A spring-applied brake has a magnet body and a fixed plate, held apart at three M4 screws on a 42 mm radius. Between the two lie an armature 4.8 mm thick and a friction disc 4 mm thick, and the air gap left over must be 0.10 to 0.20 mm when new; armature and disc together already use 0.03 mm of that band either way. The armature slides along the three distance pieces in notches 8.2 mm wide and leans on them with about 84 N each when the brake holds. The springs push the plate away with 892 N in all. The motor is made 6,000 times a year, so 18,000 pieces are needed.

Length is what matters: 4.8 + 4 + 0.15 = 8.95 mm. Each end face is held to 0.01 mm, which uses the remaining 0.02 mm either way. A plain sleeve parted from bright bar of free-cutting steel and then faced does this at 18,000 a year, with no adjustment at assembly.

The outside is 8 mm, so the armature's notches have 0.2 mm of play and slide without binding. The bar's drawn surface serves as the guide. The 4.5 mm bore clears the M4 screw and leaves a wall of 1.75 mm. Its share of the springs, about 300 N, is small beside the clamp force of an M4, so the sleeve stays tight and the side load passes by friction at its ends. A 0.3 mm chamfer on the outer edges keeps burrs off the faces and lets the armature start.

The part in FreeCAD (millimetres):

```python
"""Spacer."""

import FreeCAD as App
import Part
from FreeCAD import Vector

CLEAR = {2: 2.2, 3: 3.4, 4: 4.5, 5: 5.5}               # ISO 273 clearance holes
AIR_GAP = 0.15
ARMATURE_T = 4.8
DISC_T = 4
SPACER_D, SPACER_L = 8, AIR_GAP + ARMATURE_T + DISC_T


def plain_ring(inner_d, outer_d, length):
    ring = Part.makeCylinder(outer_d / 2, length)
    return ring.cut(Part.makeCylinder(inner_d / 2, length))


spacer = plain_ring(CLEAR[4], SPACER_D, SPACER_L)
outer_edges = [e for e in spacer.Edges
               if isinstance(e.Curve, Part.Circle) and abs(e.Curve.Radius - SPACER_D / 2) < 1e-6]
spacer = spacer.makeChamfer(0.3, outer_edges)

result = spacer
Part.show(result)
```
